This clear part of a pair of adult sunglasses holds both lenses, rests on the nose and carries the folding temples. We need 100,000 a year, cheaply.

Datum: x from the centre line, y backward, z up from the table.

- Lenses: 1.8 mm shells with a 118° edge ridge, on radius 257.8 about (0, 258.6, 45.2). The ridge spans x 11.4 to 63.2, z 2.2 to 32.4. A stub, 3 x 1 x 0.5 mm, stands on the outer end at z 19.8.
- Hinge pivots: x ±66.9, y 15.8, z 20.5. Each bought half has a base 3.6 wide and 4.5 high, 2 to 3.8 mm ahead of the pivot, then two arrow-headed anchors ending at 5.4.
- Temple roots: 19 mm tall, 2 to 5.6 mm outboard of the pivots, mitred to radius 255.6 about the lenses' centre. They stop here and pull each hinge with 38 N.
- Nose flanks: splayed 15 to 30°.

Expect sweat and sunscreen.

One clear polyamide 12 moulding does all three jobs, and it is shot round the hinge halves, so the hinges need no fitting afterwards. The temples' mitre sets the back face. I put the front face 4.4 mm ahead of it, which centres the lens ridge. A groove 0.7 mm deep is 2.3 mm wide at its mouth and leaves 1 mm of rim on each side. The same thickness leaves 1.4 mm over the anchors.

The groove is 0.05 mm smaller than the ridge all round, to stop rattle. It is moulded on a loose core. The lower rim is 2.9 mm high, so it bows when a lens snaps in. At the outer end a tapered pocket clears the stub.

The anchors' shoulders give about 6.6 mm², so 38 N makes 6 MPa. Polycarbonate would be cheaper, but cooling from 120 °C it shrinks about 0.5% more than the hinges inside it, which adds up to 12 MPa to those 6. Annealing lowers the moulding stress, but not this grip on the metal. Sunscreen can craze polycarbonate at that, and the end pieces could crack round the anchors. So I chose a clear polyamide 12 for spectacle frames. It shrinks more but is softer, so it grips the metal about as hard, and it withstands sunscreen at that stress. It costs several times as much a kilo, but the front takes only 8 g.

Two pads grow out of the nasal walls, 4.6 mm to the rear, and curve through the range of splay. Walls lean 0.6 to 2.2° both ways from half depth, and outer edges are rounded for the skin.

The model, in CadQuery:

```python
"""Front."""

import cadquery as cq
from math import cos, dist, radians, sin, sqrt, tan

DRAFT = 1
RING_SPAN = 9  # points to each edge of a closed curve
REACH = 12  # of drafted walls, to each side
CURVE_R = 260  # base 2
TILT = 6  # lower edge toward the cheeks
FRONT_T = 4.4
MID_DEPTH = FRONT_T / 2
EYE_Z = 18
FACE_ROUND, BACK_ROUND, OPENING_ROUND = 1.0, 0.7, 0.3
OUTLINE = [(0, 28.4), (4.5, 29.2), (9, 31.2), (14, 33.3), (22, 35.1), (40, 36.1), (57, 35.8), (66, 35.1), (70, 33.6),
           (71.7, 30.4), (72.5, 21), (71.8, 11.5), (70.8, 7.6), (69, 5.2), (65, 3), (56, 1.2), (37, 0), (22, 0.9),
           (17, 2.1), (13.7, 4.7), (10.2, 10.8), (6.8, 17.6), (4.1, 21.1), (0, 22.5)]
OPENING = [(39, 2.9), (30, 3.3), (22, 4.8), (17.3, 7), (13.6, 11.8), (12.1, 18.5), (13.6, 25.5), (17.5, 28.6), (28, 31),
           (44, 31.7), (56, 30.7), (60.2, 28.7), (62.6, 23), (62.3, 14), (60.2, 7.8), (55.5, 4.5), (48, 3.2)]
PAD = [(12.2, 7), (11.1, 9), (9.7, 12), (8.3, 14.9), (7.2, 17), (6.8, 18.7), (7.7, 20.3), (9.6, 20.9), (11.3, 20.1), (11.6, 17),
       (12.4, 13), (13.7, 9.5), (14.4, 7), (13.5, 6.1)]  # its nasal side is flush with the rim
PAD_CREST = (10.4, 15)
PAD_STEPS = [(3.4, 1), (4.8, 0.97), (6.2, 0.87), (7.6, 0.67), (8.6, 0.4), (9, 0.1)]  # depth and size of each section
MARK_D, MARK_X, MARK_PITCH = 2, 70.5, 9  # ejector marks on the back of each end piece, above and below the hinge
MARK_DEPTH = 0.1
BEVEL, GROOVE = 118, 0.7  # the standard V-bevel for spectacle rims
GATE_FLAT_X, LENS_GATE_Z = 63.2, 19.8  # the gate lies in the middle of a flat on the ridge
POCKET_L, POCKET_W, POCKET_DEPTH = 4, 1.6, 0.8  # the floor of the rim's pocket for the gate's vestige, from the flat
POCKET_TAPER, POCKET_ROUND = 10, 0.3
PIVOT_X, PIVOT_Z = 66.9, 20.5
PIVOT_STAND = 2.7  # behind the end piece
HINGE_H = 4.5
KNUCKLE_D, CHEEK_T = 3, 1.2  # three knuckles
FORK_GAP = HINGE_H - 2 * CHEEK_T
PIVOT_HOLE = 1.45
BASE_W = 3.6
BASE_Y, BASE_T = -2, 1.8
ANCHOR_H, ANCHOR_PITCH, FRONT_TIP = 1.5, 2.3, 2
NECK_L, NECK_H, BARB_L, BARB_ANGLE = 0.7, 0.8, 0.9, 45
BURIED_ROUND = 0.3  # on every edge that the plastic closes round, against crazing
SCREW_D = 1.4
LEAN = tan(radians(DRAFT))
CENTRE = cq.Vector(0, CURVE_R * cos(radians(TILT)), EYE_Z + CURVE_R * sin(radians(TILT)))


def at_depth(x, z, depth):
    """The point at x, z that lies so deep behind the face of the front."""
    return cq.Vector(x, CENTRE.y - sqrt((CURVE_R - depth) ** 2 - x ** 2 - (z - CENTRE.z) ** 2), z)


PIVOT = at_depth(PIVOT_X, PIVOT_Z, FRONT_T) + cq.Vector(0, PIVOT_STAND, 0)
RIGHT, LEFT = PIVOT, cq.Vector(-PIVOT.x, PIVOT.y, PIVOT.z)


def behind(depth):
    """All that lies deeper than this behind the face."""
    return cq.Workplane("XY", origin=CENTRE).sphere(CURVE_R - depth)


def ring(points, out, place):
    """The edges of the closed curve through points, widened by out; place(x, z) sets it in space."""
    knots = [0.0]
    for a, b in zip(points, points[1:] + points[:1]):
        knots.append(knots[-1] + dist(a, b))

    def closed(spots):
        tangent = (spots[1] - spots[-1]).normalized()
        return cq.Edge.makeSpline(spots + spots[:1], [tangent, tangent], parameters=knots, scale=False)

    flat = closed([cq.Vector(x, z, 0) for x, z in points])
    ways = [flat.tangentAt(knot, "parameter") * out for knot in knots[:-1]]
    spots = [place(x - way.y, z + way.x) for (x, z), way in zip(points, ways)]
    cuts = knots[:-1:RING_SPAN] + knots[-1:]
    curve = closed(spots)
    return [curve.trim(a, b) for a, b in zip(cuts, cuts[1:])]


def walled(points, out, *levels):
    """A solid through the front. Its walls run from level to level, each (depth, widening), and end widened by out."""
    ends = [ring(points, out, lambda x, z: cq.Vector(x, PIVOT.y / 2 + run, z)) for run in (-REACH, REACH)]
    rings = [ends[0], *(ring(points, wider, lambda x, z: at_depth(x, z, depth)) for depth, wider in levels), ends[1]]
    walls = [cq.Face.makeRuledSurface(*edges) for pair in zip(rings, rings[1:]) for edges in zip(*pair)]
    caps = [cq.Face.makeFromWires(cq.Wire.assembleEdges(end)) for end in ends]
    return cq.Solid.makeSolid(cq.Shell.makeShell(walls + caps))


def drafted(points, lean):
    """Walls that lean in (out, for a negative lean) to both sides of the parting line."""
    return walled(points, -lean * REACH, (MID_DEPTH, 0))


def bevelled(out):
    """A V-edge that follows the curve of the rim at half its depth; its ridge stands out from the right opening."""
    foot = out - MID_DEPTH / tan(radians(BEVEL / 2))
    return walled(OPENING, foot, (0, foot), (MID_DEPTH, out), (FRONT_T, foot))


def gate_pocket():
    """Room in the right groove for the vestige of the lens's gate, so that the lens seats on its bevel alone."""
    flat = at_depth(GATE_FLAT_X, LENS_GATE_Z, MID_DEPTH)
    outward = (CENTRE - flat).cross(cq.Vector(0, 0, 1)).normalized()
    mouth = cq.Plane(flat - outward * GROOVE, CENTRE - flat, outward)
    height = POCKET_DEPTH + GROOVE
    flare = 2 * height * tan(radians(POCKET_TAPER))
    return (
        cq.Workplane(mouth)
        .rect(POCKET_W + flare, POCKET_L + flare)
        .extrude(height, taper=POCKET_TAPER)
        .edges(-cq.selectors.DirectionMinMaxSelector(outward, False))
        .fillet(POCKET_ROUND)
        .val()
    )


def both_sides(shape):
    return cq.Workplane(obj=cq.Compound.makeCompound([shape, shape.mirror("YZ")]))


def nose_pad():
    """Its face carries on the nasal wall of the rim, and curves away through a splay of 15 to 30 where the nose bears."""
    crest_x, crest_z = PAD_CREST
    sections = [
        cq.Workplane("XZ", origin=at_depth(crest_x, crest_z, depth))
        .transformed(rotate=(TILT, 0, 0))
        .spline([((x - crest_x) * size, (z - crest_z) * size) for x, z in PAD], periodic=True, makeWire=True)
        .val()
        for depth, size in PAD_STEPS
    ]
    return cq.Solid.makeLoft(sections)


def front_body():
    """The front without its lens grooves and the rooms of its hinge halves."""
    body = (
        cq.Workplane(obj=drafted(OUTLINE + [(-x, z) for x, z in OUTLINE[-2:0:-1]], LEAN))
        .intersect(behind(0))
        .cut(behind(FRONT_T))
        .cut(both_sides(drafted(OPENING, -LEAN)))
    )
    rims = [e for face in body.faces("%SPHERE").vals() for w in face.innerWires() for e in w.Edges()]
    body = body.newObject(rims).fillet(OPENING_ROUND)
    for side, radius in (("<Y", FACE_ROUND), (">Y", BACK_ROUND)):
        outline = body.faces("%SPHERE").faces(side).val().outerWire()
        body = body.newObject(outline.Edges()).fillet(radius)
    body = body.union(both_sides(nose_pad()))
    for z in (PIVOT_Z - MARK_PITCH / 2, PIVOT_Z + MARK_PITCH / 2):
        floor = at_depth(MARK_X, z, FRONT_T - MARK_DEPTH)
        body = body.cut(both_sides(cq.Solid.makeCylinder(MARK_D / 2, 1, floor, CENTRE - floor)))
    return body


def anchors(tip):
    """Two posts with arrow heads, one above the other, round which the plastic closes. They point along +y."""
    barb = tip / 2 + BARB_L / tan(radians(BARB_ANGLE))
    head = (
        cq.Workplane("XY", origin=(0, 0, -ANCHOR_H / 2))
        .polyline([(-barb, NECK_L), (barb, NECK_L), (tip / 2, NECK_L + BARB_L), (-tip / 2, NECK_L + BARB_L)])
        .close()
        .extrude(ANCHOR_H)
        .edges()
        .fillet(BURIED_ROUND)
    )
    neck = (
        cq.Workplane("XY")
        .box(tip - 2 * BURIED_ROUND, NECK_L, NECK_H, centered=(True, False, True))
        .edges("|Y")
        .fillet(BURIED_ROUND)
    )
    post = head.union(neck)
    return post.translate((0, 0, -ANCHOR_PITCH / 2)).union(post.translate((0, 0, ANCHOR_PITCH / 2)))


def make_front_hinge():
    """The fork. The screw passes its upper cheek and threads into the lower."""
    hinge = (
        cq.Workplane("XY", origin=(0, BASE_Y - BASE_T, 0))
        .box(BASE_W, BASE_T, HINGE_H, centered=(True, False, True))
        .edges("not >Y")
        .fillet(BURIED_ROUND)
    )
    for z, hole_d in ((FORK_GAP / 2, PIVOT_HOLE), (-HINGE_H / 2, SCREW_D)):
        cheek = (
            cq.Workplane("XY", origin=(0, 0, z))
            .moveTo(-KNUCKLE_D / 2, BASE_Y)
            .lineTo(KNUCKLE_D / 2, BASE_Y)
            .lineTo(KNUCKLE_D / 2, 0)
            .threePointArc((0, KNUCKLE_D / 2), (-KNUCKLE_D / 2, 0))
            .close()
            .moveTo(0, 0)
            .circle(hole_d / 2)
            .extrude(CHEEK_T)
        )
        hinge = hinge.union(cheek)
    posts = anchors(FRONT_TIP).rotate((0, 0, 0), (0, 0, 1), 180).translate((0, BASE_Y - BASE_T, 0))
    return hinge.union(posts)


front = front_body().cut(both_sides(bevelled(GROOVE))).cut(both_sides(gate_pocket()))
hinge = make_front_hinge()
for side in (RIGHT, LEFT):
    front = front.cut(hinge.translate(side))

result = front
```
